On each end of an M8 stud, this part presses a rocker's link against a fixed sleeve, so that the pivot of a rover's bogie stays tight. Take the link's outer face as datum. The bogie's own link swings outside it, between 3.7 and 6 mm from the datum, with a 13.1 mm hole round the stud; nothing may touch it as it moves through 75°. The stud ends 15.15 mm from the datum. A caught wheel pushed by 84 N, 70 mm to the side, pries at the joint with 5.9 N m, first one way and then the other, so the part must not unscrew. It is fitted by hand from outside. The rovers need 80 a year.

The clamping force has to pass through a moving link, so the part has a nose. It is 12 mm across in the 13.1 mm hole, 0.55 mm clear all round, and 6.5 mm long, which keeps the wide flange 0.5 mm off the link's outer face.

The M8 thread runs through nose and flange, 15.5 mm in all, so aluminium threads carry the stud's pull well. A plain nut could work loose as the load reverses. Here a 1 mm slit and an M3 pinch screw close the thread on the stud once it is tight.

The flange is 28.5 mm across and 9 mm thick, which gives fingers a hold and the screw its room. The screw sits 8 mm from the axis, 2.3 mm clear of the thread. It is turned and tapped from 6061-T6 bar, then cross-drilled and slit.

CAD program (OpenSCAD, mm):

```openscad
/* Bogie collar. Screws onto the stud and presses the rocker's link to the sleeve; its pinch screw then locks it on the thread.
z = 0 is the flange's inner face and +z points outward; the rocker's link's outer face, the brief's datum, lies at z = -6.5. */

$fn = 96;

THREAD = 3;                 // the M3 pinch screw, which goes in with thread locker
CLEAR = 3.4;
LEAD_IN = 0.3;
STUD_D = 8;
COLLAR_D = 28.5;
COLLAR_T = 9;
COLLAR_SEAT = 4;
COLLAR_NOSE = [12, 6.5];    // the nose reaches through the bogie's link to the rocker's
STUD_PINCH = 8;
SLIT = 1;


// The flange and its nose, bored for the stud, with a lead-in on both of the flange's rims.
module body() {
    r = COLLAR_D / 2;
    rotate_extrude()
        polygon([
            [STUD_D / 2, -COLLAR_NOSE[1]],
            [COLLAR_NOSE[0] / 2, -COLLAR_NOSE[1]],
            [COLLAR_NOSE[0] / 2, 0],
            [r - LEAD_IN, 0],
            [r, LEAD_IN],
            [r, COLLAR_T - LEAD_IN],
            [r - LEAD_IN, COLLAR_T],
            [STUD_D / 2, COLLAR_T]
        ]);
}


// The slit and the pinch screw's hole: head seat, clearance and thread.
module pinch_slit(pinch) {
    translate([0, -SLIT / 2, -COLLAR_D / 2])
        cube([COLLAR_D, SLIT, COLLAR_D]);
    translate([pinch, 0, COLLAR_T / 2]) {
        translate([0, COLLAR_SEAT, 0])
            rotate([-90, 0, 0]) cylinder(d = 6, h = COLLAR_D);
        rotate([-90, 0, 0]) cylinder(d = CLEAR, h = COLLAR_D);
        rotate([90, 0, 0]) cylinder(d = THREAD, h = COLLAR_D);
    }
}


difference() {
    body();
    pinch_slit(STUD_PINCH);
}
```
